Design the cap for the water tank of a mopping robot. The owner takes it out with wet fingers at the sink, fills the tank and pushes it back, perhaps once a day.

1. The hole is 14 mm across and 5 mm deep, in a flat polycarbonate roof.
2. Above the roof there is 3.5 mm of free height when the tank is back in the robot.
3. A pump draws up to 4 ml of water a minute, so air must get in, or the tank would pull a vacuum.
4. The tank is about 41 mm deep. Water must not pour out when it is tilted in the hand.
5. No separate seal that could be lost.

Annual volume: 100,000.

With silicone the cap is its own seal, and it stays soft through daily use. It is pressed in one piece.

The plug is 14.7 mm across in a 14 mm hole, so it holds and seals by its squeeze. It is hollow, with a wall of about 2.4 mm, so that it gives way under a thumb. Its nose narrows to 12.8 mm to find the hole.

A flange 20 mm across and 1.5 mm thick stops it on the roof, well within the free height. A tab, 8 mm wide, reaches 6 mm beyond the flange. It starts 0.3 mm above the roof. That is too low for a fingertip, but a fingernail catches the tab's edge and bends the soft end up, and the fingertip follows.

Air enters through a 1 mm hole in the middle. Surface tension there holds back 4 x 0.072 / 0.001 = 290 Pa, a head of 29 mm, so a slightly tilted tank doesn't leak. Tilted further it drips, but no air can get in beside the water, so it doesn't pour.

CAD program (OpenSCAD, mm):

```openscad
// Filler cap.

$fn = 96;

THIN = 1.5;
FILLER_D = 14;

r = FILLER_D / 2;
rim_r = 0.5;  // rounding of the top edge
eps = 0.01;

module body() {
    rotate_extrude()
        polygon(concat(
            [[r - 0.6, -4.5], [r + 0.35, -3.3], [r + 0.35, 0], [r + 3, 0]],
            [for (a = [0 : 5 : 90])
                [r + 3 - rim_r + rim_r * cos(a), THIN - rim_r + rim_r * sin(a)]],
            [[0, THIN], [0, 0], [r - 2, 0], [r - 2, -4.5]]
        ));
}

module tab() {
    translate([0, 0, 0.3])
        linear_extrude(THIN - 0.3)
            offset(r = 3) offset(delta = -3)
                translate([0, -4]) square([r + 9, 8]);
}

difference() {
    union() {
        body();
        tab();  // tab to pull it by
    }
    // lets air in as the pump draws
    translate([0, 0, -eps]) cylinder(r = 0.5, h = THIN + 2 * eps);
}
```
